Two of these plates, 200,000 a year in all, connect the ends of a row of three AAA cells in a lantern to soldered leads. Each slides up into a plastic slot 0.75 mm thick at its mouth, 9.4 mm wide and 11 mm deep, open toward the cell over the middle 6.4 mm of its width, and must stay there by itself against about 4 N from the cell; the slot's roof, taken as zero, is 1.6 mm thick with an opening of 3.6 × 1.2 mm through to the leads, and the cell's axis lies 5.4 mm below it. One plate meets a plus pip that may be only 0.8 mm high, while plastic lips hold the cell's shoulder 1.1 mm off the plate. The other has a coil spring, 4 mm outside and 3.2 mm inside, soldered on the same axis. Damp air is likely.

One plate can serve both ends if its contact point suits a short pip and also a spring. A dimple on the cell's axis does this. It stands 0.7 mm high, more than the 0.3 mm that the shortest pip falls short, and its 3 mm foot centres the spring's 3.2 mm bore.

At this volume the plate is stamped from 0.5 mm DC01 steel strip. Nickel plating protects it from damp and takes solder.

It is 9 mm wide and 9.5 mm high, with rounded corners, of which the upper two lead into the slot. A barb on each edge brings the width to 10 mm, so each side bites 0.3 mm into the plastic and no screw or glue is needed.

A tag 3.2 mm wide rises through the roof and stands 4 mm above it. A 1 mm hole in the tag holds the lead for soldering, away from the plastic.

The model, in FreeCAD:

```python
"""End contact."""

import FreeCAD as App
import Part
from FreeCAD import Vector

PLAY = 0.2
CELL_Z = 8.2
STRIP = 0.5
BAY_ROOF = 13.6
DIMPLE_D, DIMPLE_H, BITE = 1.6, 0.7, 0.3  # a dimple reaches the shortest plus pip of IEC R03; the barbs bite into the slot's sides
CONTACT_H = 9.5
CONTACT_W = 9
TAG_HOLE = 4

# contact plate; its top edge lies on x
plate = Part.makeBox(CONTACT_W, CONTACT_H, STRIP, Vector(-CONTACT_W / 2, -CONTACT_H, 0))
plate = plate.makeFillet(0.5, [e for e in plate.Edges if e.BoundBox.ZLength > STRIP / 2])

# a barb on each edge
barb_x = CONTACT_W / 2 + PLAY + BITE
outline = Part.makePolygon([
    Vector(-barb_x, -7, 0),
    Vector(barb_x, -7, 0),
    Vector(CONTACT_W / 2, -5, 0),
    Vector(-CONTACT_W / 2, -5, 0),
    Vector(-barb_x, -7, 0),
])
barbs = Part.Face(outline).extrude(Vector(0, 0, STRIP))

tag = Part.makeBox(3.2, 5.6, STRIP, Vector(-3.2 / 2, 0, 0))
tag = tag.makeFillet(
    0.5,
    [e for e in tag.Edges if e.BoundBox.ZLength > STRIP / 2 and e.CenterOfMass.y > TAG_HOLE],
)
tag = tag.cut(Part.makeCylinder(0.5, STRIP, Vector(0, TAG_HOLE, 0)))

dimple = Part.makeCone(
    DIMPLE_D / 2 + DIMPLE_H, DIMPLE_D / 2, DIMPLE_H, Vector(0, CELL_Z - BAY_ROOF, 0)
)

result = (
    plate.multiFuse([barbs, tag, dimple.translated(Vector(0, 0, STRIP))])
    .cut(dimple)
    .removeSplitter()
)
Part.show(result)
```
